Where a robot wrist's tilt axis (y) and tool axis (z) cross, a housing holds both drives and their electronics. From that crossing, the tilt drive's flange faces −y at y = −27 and the roll drive's faces +z at z = 42.5; each flange is 63 mm across and 5 mm thick, has eight M3 screws on a 55 mm circle and, on the same circle, a 3 mm home switch that stands 2 mm out of its back (on the −z side in tilt, the +y side in roll), and is followed by a 48 mm barrel, 4.5 mm long, 14.5 mm of brake and encoder, 32 mm across, and a cap that ends at y = 19 in tilt and at z = 13.9 in roll. A 37 × 7 mm bearing ring lies flush in the side at y = 43, a 16 mm slip ring with the supply and bus leads reaches in through it to y = 20 and its 10 mm rotor on to y = 15, between two prongs of the tilt drive's cap, fork legs pass at y = ±44, a turning 64 mm boss reaches in to y = −35, the fork's base passes 63 mm from the tilt axis over ±120°, and a 58 × 73 mm board must come out at the back; torques peak at 35 N m in tilt and 8 N m in roll, for 20 wrists a year.

Two drives at right angles, a far bearing and a board need openings on four sides. At 20 a year that means milling from a block of 6061, one set-up for each face.

The block is 70 × 86 × 98.5 mm. Its width leaves 1 mm to each fork leg. Its back lies 51 mm behind the tilt axis: the rear corners then swing at √(35² + 51²) = 61.9 mm and clear the fork's base by 1.1 mm. They also close a gap of up to 28 mm there, and at 35 N m press with at least 35 / 0.0619 = 565 N, which crushes a finger. To leave a finger the 25 mm of ISO 13854, the corners would have to swing at 38 mm, but the board alone, behind the tilt flange, swings at √(29² + 31.5²) = 42.8 mm. Nothing on the body guards that gap, so the designer of the arm's cell is asked for a fence with an interlocked gate. Opening it cuts the motors' power, and it stands so far off that the wrist is still before a hand can reach it. The arm doesn't run without that fence, and hands go into the fork only with the motors' power cut.

Each flange sits in a 63 mm H7 seat on a 7 mm web, tapped for its screws. At 35 N m each of the eight carries 159 N. The tilt side is opened to 66 mm, 1 mm clear of the turning boss.

Behind the webs one room, 60 mm wide, takes the motors' rear ends and the leads, with 5 mm side walls. It opens into the board's bay. A 5 mm deep recess there lets the bay's cover lie flush.

The part in FreeCAD (millimetres):

```python
"""Wrist body. Holds the tilt motor across it, the roll motor in its front and their board at its back."""

import math
import FreeCAD as App
import Part
from FreeCAD import Vector

PITCH = {2: 0.4, 3: 0.5, 4: 0.7, 5: 0.8, 6: 1, 8: 1.25, 10: 1.5}
CORE = {2: 1.6, 3: 2.5, 4: 3.3, 5: 4.2, 6: 5, 8: 6.8}
SWITCH_D = 3
WINDING_GAP = 0.5
QUARTERS = (45, 135, 225, 315)


class WRIST:
    """A drive's sizes, with the stations that follow from them. z = 0 is the motor flange's face, +z points to the gear."""
    flange_d, flange_t, flange_r, flange_screw, switch_angle = 63, 5, 27.5, 3, 0
    flange_angles = tuple(q + a for q in QUARTERS for a in (-10, 10))
    sleeve_d, end_turns = 48, 3
    shield_t, shield_pilot = 4.5, 1.5
    brake_screw = 2
    stack, end_wall, brake_t = 9, 12.5, 12
    stack_front = end_wall - WINDING_GAP - end_turns
    stack_rear = stack_front - stack
    rear = stack_rear - end_turns - WINDING_GAP - shield_pilot
    brake_at = rear - shield_t
    brake_back = brake_at - brake_t


RIM_SCREW = 3
RIM_GRIP = 5
BODY_X, BODY_Y, BODY_REAR, BODY_FRONT, BODY_EDGE = 70, 86, -51, 47.5, 1
DRUM_D = 64
TILT_AT = 27            # the tilt motor's flange, from the centre
ROLL_SINK = 5           # the roll motor's flange lies that far below the body's front
SUPPORT_D = 37          # 6805 between the body's +y side and the fork
BODY_WEB, BODY_ROOM_X, BODY_ROOM_FAR, BODY_ROOM_R, BRAKE_WAY = 7, 60, 35, 8.5, 36


class BAY:
    """The board's room, behind both motors."""
    room, room_r, floor = (60, 76), 12, -35
    cover, cover_r, cover_t = (66, 82), 5, 5
    screws = (57, 73)


def polar(r, angles):
    return [(r * math.cos(math.radians(a)), r * math.sin(math.radians(a))) for a in angles]


def corners(x, y):
    return [(sx * x / 2, sy * y / 2) for sx, sy in ((1, 1), (-1, 1), (-1, -1), (1, -1))]


def facing_down(z):
    return App.Placement(Vector(0, 0, z), App.Rotation(Vector(1, 0, 0), 180))


def offset(plane, distance):
    return plane * App.Placement(Vector(0, 0, distance), App.Rotation())


def block(size, bottom, top, y=0):
    return Part.makeBox(size[0], size[1], top - bottom, Vector(-size[0] / 2, y - size[1] / 2, bottom))


def upright_edges(shape):
    return [e for e in shape.Edges if e.BoundBox.ZLength > 1]


def rounded(size, r, bottom, top, y=0):
    shape = block(size, bottom, top, y)
    return shape.makeFillet(r, upright_edges(shape))


def square(size, edge, bottom, top):
    """A block with its upright corners cut off."""
    shape = block(size, bottom, top)
    return shape.makeChamfer(edge, upright_edges(shape))


def below(plane, d, depth, points=((0, 0),)):
    """Cylinders that go down from the plane, at those points of it."""
    down = plane.Rotation.multVec(Vector(0, 0, -1))
    return [Part.makeCylinder(d / 2, depth, plane.multVec(Vector(x, y, 0)), down) for x, y in points]


def tap_depth(d, grip):
    return grip + 2 * PITCH[d]


def tapped(plane, d, depth, points):
    """Blind tapped holes. Threads are plain, at their major diameter."""
    return below(plane, d, depth, points) + below(plane, CORE[d], depth + 2 * PITCH[d], points)


ROLL_FLANGE = BODY_FRONT - ROLL_SINK            # the roll motor's flange, from the centre
TILT_PLANE = App.Placement(Vector(0, -TILT_AT, 0), App.Rotation(Vector(0, 0, -1), Vector(1, 0, 0), Vector(0, -1, 0), "ZXY"))    # the tilt drive in the body
ROLL_PLANE = App.Placement(Vector(0, 0, ROLL_FLANGE), App.Rotation(Vector(0, 0, 1), 90))        # the tool roll drive in the body
BODY_ROOM_NEAR = WRIST.flange_t + BODY_WEB - TILT_AT
BODY_ROOM_TOP = ROLL_FLANGE - WRIST.flange_t - BODY_WEB
BRAKE_WAY_END = ROLL_FLANGE + WRIST.brake_back - WRIST.brake_screw - 1


def wrist_body_holes():
    tilt_seat, roll_seat = [offset(plane, -WRIST.flange_t) for plane in (TILT_PLANE, ROLL_PLANE)]
    screws = polar(WRIST.flange_r, WRIST.flange_angles)
    switch = polar(WRIST.flange_r, [WRIST.switch_angle])
    over_room = [p for p in screws if p[0] > 0]
    over_wall = [p for p in screws if p[0] <= 0]
    return [*below(tilt_seat, WRIST.flange_screw, BODY_WEB, screws),
            *below(tilt_seat, SWITCH_D + 1, BODY_WEB, switch),
            *below(roll_seat, WRIST.flange_screw, BODY_WEB, over_room),
            *tapped(roll_seat, WRIST.flange_screw, BODY_WEB, over_wall),
            *below(roll_seat, SWITCH_D + 1, BODY_WEB, switch),
            *tapped(facing_down(BODY_REAR + BAY.cover_t), RIM_SCREW, tap_depth(RIM_SCREW, RIM_GRIP), corners(*BAY.screws))]


room_y = BODY_ROOM_FAR - BODY_ROOM_NEAR
drum_room = BODY_Y / 2 - TILT_AT
body = square((BODY_X, BODY_Y), BODY_EDGE, BODY_REAR, BODY_FRONT)
cuts = [
    rounded(BAY.cover, BAY.cover_r, BODY_REAR, BODY_REAR + BAY.cover_t),
    rounded(BAY.room, BAY.room_r, BODY_REAR, BAY.floor),
    rounded((BODY_ROOM_X, room_y), BODY_ROOM_R, BAY.floor, BODY_ROOM_TOP, BODY_ROOM_NEAR + room_y / 2)]
for plane in (TILT_PLANE, ROLL_PLANE):
    cuts += below(plane, WRIST.flange_d, WRIST.flange_t)
    cuts += below(plane, WRIST.sleeve_d + 1, WRIST.flange_t + BODY_WEB + 1)
cuts += below(offset(TILT_PLANE, drum_room), DRUM_D + 2, drum_room)
cuts += below(offset(ROLL_PLANE, ROLL_SINK), WRIST.flange_d, ROLL_SINK)
cuts += below(ROLL_PLANE, BRAKE_WAY, ROLL_FLANGE - BRAKE_WAY_END)
cuts.append(Part.makeCylinder(SUPPORT_D / 2, BODY_Y / 2 - BODY_ROOM_FAR, Vector(0, BODY_ROOM_FAR, 0), Vector(0, 1, 0)))
cuts += wrist_body_holes()
for tool in cuts:
    body = body.cut(tool)

result = body.removeSplitter()
Part.show(result)
```
